A grease-filled gear case on a robot's wrist needs its lid. The lid also steadies the free end of a gear's pin.

Datum: the first gear's axis, x toward the tool; heights from the lid's sealing side.
- Case rim: corners at (−51, ±50), radius 48, and (135, ±57), radius 42. A 0.5 mm gasket lies on it. The opening inside it has round ends, is 73 mm wide and runs from x = −36.5 to 120.5.
- M4 threads at (−43, 0), (−10, ±43), (42, ±45), (100, ±45) and (127.5, 0).
- The pin, 8 mm across, stands at (42, 0) and reaches 4 mm past the sealing side. It pushes sideways with 300 N.
- The case is filled with grease through the lid and vented there; plugs are M10 × 1.
- Pressure inside up to 0.4 bar; dust outside.
- It rides at the arm's end, so grams count.
- 300 a year.

Weight at the arm's end speaks for aluminium, and a flat lid with one precise hole is quick to mill from 6061 plate. Its outline follows the case rim.

The thickness is 10 mm. This gives the M10 × 1 grease ports ten turns, sinks the M4 heads in 5 mm seats with 5 mm left under them, and holds the pin's blind seat. That seat is 8 H7 and 4.5 mm deep, so the pin keeps 0.5 mm of end room and cannot lift the lid. Less its lead-in and the pin's chamfer, 3 mm bear: 300 / (8 × 3) = 12.5 MPa.

Two ports lie on opposite sides of the pin; air leaves by one while grease enters the other.

The eight screws are at most 58 mm apart, which keeps the thin gasket pressed. The outer edge has a 2.5 mm bevel. The sealing side is faced in a second set-up.

The model, in CadQuery:

```python
"""Side cover. X and Z are the brief's two coordinates, from the first gear's axis; Y points out of the case, and the sealing side lies at Y = 90.5."""

import cadquery as cq

CLEARANCE = 4.5
COUNTERBORE = 8
LEAD_IN = 0.5

SIDE_FACE = 90
CROSS_SHAFTS = (0, 84)
IDLER_X = CROSS_SHAFTS[1] / 2
SIDE_CASE = [(-51, -50, 48), (135, -57, 42), (135, 57, 42), (-51, 50, 48)]  # the case rim's corners: x, z, radius
SIDE_COVER, SIDE_GASKET = 10, 0.5
SIDE_LID = SIDE_FACE + SIDE_GASKET
IDLER_PIN_D, IDLER_PIN_DEPTH = 8, 4.5
IDLER_PIN_DRILL, PAST_REAMER = 7.75, 1
SIDE_COVER_SCREWS = [(-43, 0), (-10, 43), (42, 45), (100, 45), (127.5, 0), (100, -45), (42, -45), (-10, -43)]
SCREW_SINK = 5
SIDE_PORT_D = 10
SIDE_PORT = [(21, 24), (63, -24)]

SIDE_COVER_BEVEL = 2.5

cover = (
    cq.Workplane("XZ", origin=(0, SIDE_LID, 0))
    .polyline([(x, z) for x, z, radius in SIDE_CASE])
    .close()
    .extrude(-SIDE_COVER)
)
cover = cover.edges("|Y").edges("<X").fillet(SIDE_CASE[0][2])
cover = cover.edges("|Y").edges(">X").fillet(SIDE_CASE[1][2])
cover = cover.faces(">Y").edges().chamfer(SIDE_COVER_BEVEL)

# Screw seats, screw holes and grease ports, from the outside inwards
outside = cq.Workplane("XZ", origin=(0, SIDE_LID + SIDE_COVER, 0))
screw_seats = outside.pushPoints(SIDE_COVER_SCREWS).circle(COUNTERBORE / 2).extrude(SCREW_SINK)
screw_holes = outside.pushPoints(SIDE_COVER_SCREWS).circle(CLEARANCE / 2).extrude(SIDE_COVER + SIDE_GASKET)
ports = outside.pushPoints(SIDE_PORT).circle(SIDE_PORT_D / 2).extrude(SIDE_COVER)

# Idler pin seat, reamed from the sealing side
drilled = IDLER_PIN_DEPTH + PAST_REAMER
idler_pin_seat = (
    cq.Workplane("XY", origin=(IDLER_X, SIDE_LID, 0))
    .polyline([
        (0, 0),
        (IDLER_PIN_D / 2 + LEAD_IN, 0),
        (IDLER_PIN_D / 2, LEAD_IN),
        (IDLER_PIN_D / 2, IDLER_PIN_DEPTH),
        (IDLER_PIN_DRILL / 2, IDLER_PIN_DEPTH),
        (IDLER_PIN_DRILL / 2, drilled),
        (0, drilled + 0.3 * IDLER_PIN_DRILL),
    ])
    .close()
    .revolve(360, (0, 0, 0), (0, 1, 0))
)

result = cover.cut(screw_seats).cut(screw_holes).cut(ports).cut(idler_pin_seat)
```
